- Seals the filter cassette of a robot vacuum against the dust bin's wall, so that no air gets round the filter.
- Cassette: 84 x 36.6 mm, corners of 2 mm radius. Its sealing rim is 1.5 mm wide. The gasket stays on the cassette when the owner lifts it out.
- Bin wall: faces the rim, 2.0 mm away at the bottom and 2.4 mm at the top, because the wall is drafted.
- Air outlet in that wall: 42 x 9.8 mm. Its lower edge lies 3 mm above the cassette's lower edge and must stay open.
- Pressure: up to 4 kPa across the seal. Light ribs behind the cassette press it on.
- Fine dust, sometimes damp; the cassette slides in from above.
- 100,000 a year.

The gap isn't even, so the gasket has to make up 0.4 mm between top and bottom with little force. Soft closed-cell foam, such as EPDM sponge, does this. It must not be open-cell: squeezed this little, open cells would let air and fine dust through and would soak up damp. At 3 mm thick it is squeezed by a third at the bottom and a fifth at the top, so it stays in contact all round.

A foam that gives about 25 kPa at a quarter's squeeze presses well above the 4 kPa it has to hold. On the 1.5 mm rim, about 350 mm² in all, that comes to some 9 N, which light ribs can supply.

The frame is 3 mm wide. That is twice the rim, which makes it easier to handle and to glue on straight, and it is also the most that fits: a wider lower side would cover the edge of the outlet.

The outside follows the cassette, corners included, so nothing overhangs to catch as it slides in. A flat frame like this is die-cut from sheet.

The model, in FreeCAD:

```python
"""Filter gasket."""

import FreeCAD as App
import Part
from FreeCAD import Vector

FILTER_SEAL = 3
FILTER = (84, 36.6, 20)


def centred(w, h, r, height):
    box = Part.makeBox(w, h, height, Vector(-w / 2, -h / 2, 0))
    corners = [e for e in box.Edges if e.BoundBox.ZLength > height / 2]
    return box.makeFillet(r, corners)


outer = centred(FILTER[0], FILTER[1], 2, FILTER_SEAL)
inner = centred(FILTER[0] - 2 * FILTER_SEAL, FILTER[1] - 2 * FILTER_SEAL, 1, FILTER_SEAL)
gasket = outer.cut(inner)

result = gasket
Part.show(result)
```
